Four of these lie in a pack between a diesel's flywheel and the hub of a single-bearing alternator. They carry the torque and hold up the rotor's front end, yet must bend a little when the two shafts are not quite in line. 1,600 a year.

From the shaft's axis:
- Flywheel, SAE 14: recess of 466.72 mm diameter; eight M12 on a 438.15 mm circle, the first at 22.5°.
- Hub: pilot of 119.9 mm diameter; eight M16 on a 216 mm circle, the first at 0°. Hub and clamp ring grip the pack out to 260 mm diameter.

The pack takes 2.4 kN m, with peaks of three times that, at 1,800 rpm. The air is dry, with some oil mist.

Strong in twist, soft in bending: that is why there is a pack at all. Four discs of 1.5 mm have the section of one 6 mm plate but only 4 × 1.5³ / 6³ = 1/16 of its bending stiffness.

Torque is no trouble. At a peak each disc takes 1.8 kN m. On the hub's bolt circle 539 mm of metal is left between the holes, so shear is 1,800 / 0.108 / (539 × 1.5) = 21 MPa. Repeated bending is what wears discs out, so I take hard spring steel. It is laser cut flat and then blackened against rust, a coating too thin to upset the clamped joint.

The outside is 466.62, a close fit in the recess, and the bore is 120 on the pilot. These two edges centre the rotor. The holes only pass bolts, so they should be free. For M12, 13.5 is. For M16, 16.5 would leave just 0.25 mm all round, less than even a fine clearance hole of 17, so those eight are 17.5.

The part in OpenSCAD (millimetres):

```openscad
// Coupling disc. SAE 14.

$fn = 96;

DISC_D = 466.72;
DISC_BOLTS = ring(438.15 / 2, evenly(8, 22.5));
DISC_T = 1.5;
HUB_PILOT_R = 60;
HUB_BOLTS = ring(108, evenly(8));
SPIGOT_PLAY = 0.05;

// Places [y, z] on a circle about a shaft; 0 degrees is toward +y, 90 toward +z.
function ring(radius, angles) = [for (a = angles) radius * [cos(a), sin(a)]];

function evenly(count, start = 0) = [for (k = [0 : count - 1]) start + 360 * k / count];

module holes(places, d) {
    for (p = places)
        translate(p) circle(d = d);
}

module disc() {
    rotate([90, 0, 90])
        linear_extrude(DISC_T)
            difference() {
                circle(DISC_D / 2 - SPIGOT_PLAY, $fn = 360);
                circle(HUB_PILOT_R, $fn = 180);
                holes(HUB_BOLTS, 17.5);
                holes(DISC_BOLTS, 13.5);
            }
}

disc();
```
